- Iron of a current sensor that powers and informs a breaker's trip unit; it surrounds a strap rated 1600 A, 60 Hz, and must still measure at ten times that.
- Datum: the strap's axis, x across its width.
- Four coils of 4000 turns, joined in parallel, come ready wound on two formers, each 94 mm long. With its former, a coil is 7 mm thick all round. One former goes on each broad side of the strap.
- A separate yoke, bonded on afterwards, closes the magnetic ring from x 47.5 to 60.5.
- The case's inside is 122 x 66 mm across the strap and 51 mm along it. The tunnel round the strap takes 94.4 x 18.2 mm out of its middle.
- Straps of the neighbouring poles lie 152.4 mm to either side and carry the same current.
- 3000 a year, three per breaker.

Ready-wound coils have to slip on, so the iron is a U with two straight legs, and the yoke closes it afterwards. It is stacked from 0.35 mm laminations, 100 for 35 mm, stamped and interlocked in the die. Thin sheets keep eddy currents small, and at 3000 a year a die pays.

The legs lie along the broad faces of the strap, so the coils sit close to the current they balance and little flux leaks.

Between the tunnel and the case's wall, less 7 mm of coil on each side, about 10 mm is left for a leg; I use 9 mm. The 35 mm stack plus a coil's thickness on both faces makes 49 mm, inside the 51 mm available. Each leg has 9 x 35 = 315 mm².

The closed end is 13 mm wide, since the field of the neighbouring straps runs through it as well. By estimate, at ten times rated current the legs reach 1.4 T and an end 1.8 T; this is still to be tested.

CAD program (CadQuery, mm):

```python
"""Sensor core. A U with a wound leg on each face of the strap: the coils lie along the current that they balance, and little flux leaks."""

import cadquery as cq

CORE_W, CORE_LEG, CORE_END, CORE_T, CORE_Z = 121, 9, 13, 35, 26.5  # at ten times the rated current in all poles, coils hot: 1.4 T in the legs, 1.8 T in an end
COIL_Y = 21

end, inner = CORE_W / 2 - CORE_END, COIL_Y - CORE_LEG / 2
half = [(-CORE_W / 2, inner + CORE_LEG), (end, inner + CORE_LEG), (end, inner), (-end, inner)]

result = (
    cq.Workplane("XY", origin=(0, 0, CORE_Z - CORE_T / 2))
    .polyline(half + [(x, -y) for x, y in reversed(half)])
    .close()
    .extrude(CORE_T)
    .edges("|Z")
    .edges(">>X[1]")
    .fillet(0.4)
    .edges("|Z and <X")
    .fillet(2)
)
```
